An air cylinder opens and shuts each jaw of a bag gripper through a lever on the jaw's shaft. There are two jaws, which makes 1,000 levers a year.

The shaft is a 30 mm steel bar, and the lever is joined to it for good. The cylinder's fork holds a 16 mm pin 94 mm from the shaft's axis, and its gap is 16 mm wide. The jaw swings through 45°, and the cylinder stands nearly square to the lever when the jaw is shut.

The cylinder has an 80 mm bore and runs on 6 bar, so it pushes with 3.0 kN and pulls with 2.8 kN, once each way for every bag. A pressing plate lies 120 mm below the shaft's axis when raised, and the lever must pass over it at every angle. Dust and water are everywhere.

A flat lever welded to the shaft is the simplest way to pass on the torque, so it is laser-cut from 12 mm S235, which welds well. That thickness leaves 2 mm on each side in the cylinder's fork.

The hub is a 56 mm disc with a 30.3 mm hole, which slides over the shaft and leaves a ledge all round for the weld. The arm tapers from the hub to 30 mm, 54 mm out from the axis, and widens a little round the pin. Taking the full push as square to the lever, 3.0 kN × 40 mm = 120 N·m bends the narrow place with 67 MPa. Near the hub's edge it is about 70 MPa, so the taper follows the load.

The pin hole is reamed to 16 mm, because play there becomes play at the jaw. The end is rounded and reaches 111 mm from the axis, so it clears the pressing plate by 9 mm at its lowest.

The part in build123d (millimetres):

```python
"""Jaw lever."""

import math
from collections import namedtuple
from build123d import *

SHAFT_D, SWING_T, SWING_HUB = 30, 12, 28
LEVER_L = 94
CLEVIS_PIN = 16
SUB = Mode.SUBTRACT
HERE = Location()
Hole = namedtuple("Hole", "at d depth tap thread blind ream")  # at: the mouth, with z out of the metal


def outline(points):
    """A face through corners (x, y) or (x, y, radius)."""
    face = Face(Wire.make_polygon([p[:2] for p in points]))
    for x, y, radius in (p for p in points if len(p) > 2 and p[2]):
        face = face.fillet_2d(radius, [face.vertices().sort_by_distance((x, y, 0))[0]])
    return face


def oblong(x0, x1, y0, y1, radius=0):
    return [(x0, y0, radius), (x1, y0, radius), (x1, y1, radius), (x0, y1, radius)]


def turn(points, at=HERE, mode=Mode.ADD, arc=360):
    """Revolves a profile of (radius, z) about the z of at."""
    revolve(outline(points).moved(at * Rot(90, 0, 0)), Axis(at), arc, mode=mode)


def disc(d, z0, z1, at=HERE, mode=Mode.ADD, bore=0):
    turn(oblong(bore / 2, d / 2, z0, z1), at, mode)


def prism(points, z0, z1, at=HERE, mode=Mode.ADD):
    extrude(outline(points).moved(at * Pos(0, 0, z0)), z1 - z0, dir=Plane(at).z_dir, mode=mode)


def plain(places, d, wall):
    return [Hole(at, d, wall, 0, 0, False, 0) for at in places]


def reamed(places, d, wall, over=0):
    return [Hole(at, d - 0.25, wall, 0, 0, False, d + over) for at in places]


def drill(holes):
    """Cuts the holes; blind ones end in the drill's point."""
    cutters = []
    for hole in holes:
        r = (hole.ream or hole.d) / 2
        wall = [(hole.tap / 2, 0), (hole.tap / 2, -hole.thread)] if hole.tap else [(r, 0), (r, -hole.depth)]
        if hole.tap and hole.blind:
            wall += [(r, -hole.thread), (r, -hole.depth)]
        tip = -hole.depth - hole.blind * r / math.tan(math.radians(59))
        cutters.append(Solid.revolve(outline([(0, 0), *wall, (0, tip)]).moved(Rot(90, 0, 0)), 360, Axis.Z).moved(hole.at))
    add(cutters, mode=SUB)


LEVER_HOLES = reamed([Pos(0, -LEVER_L, SWING_T)], CLEVIS_PIN, SWING_T)
points = [(-23, 0), (-15, 40 - LEVER_L), (-17, -LEVER_L - 17, 15), (17, -LEVER_L - 17, 15), (15, 40 - LEVER_L), (23, 0)]
holes = LEVER_HOLES

with BuildPart() as arm:
    disc(2 * SWING_HUB, 0, SWING_T)
    prism(points, 0, SWING_T)
    drill([*plain([Pos(0, 0, SWING_T)], SHAFT_D + 0.3, SWING_T), *holes])

result = arm.part
```
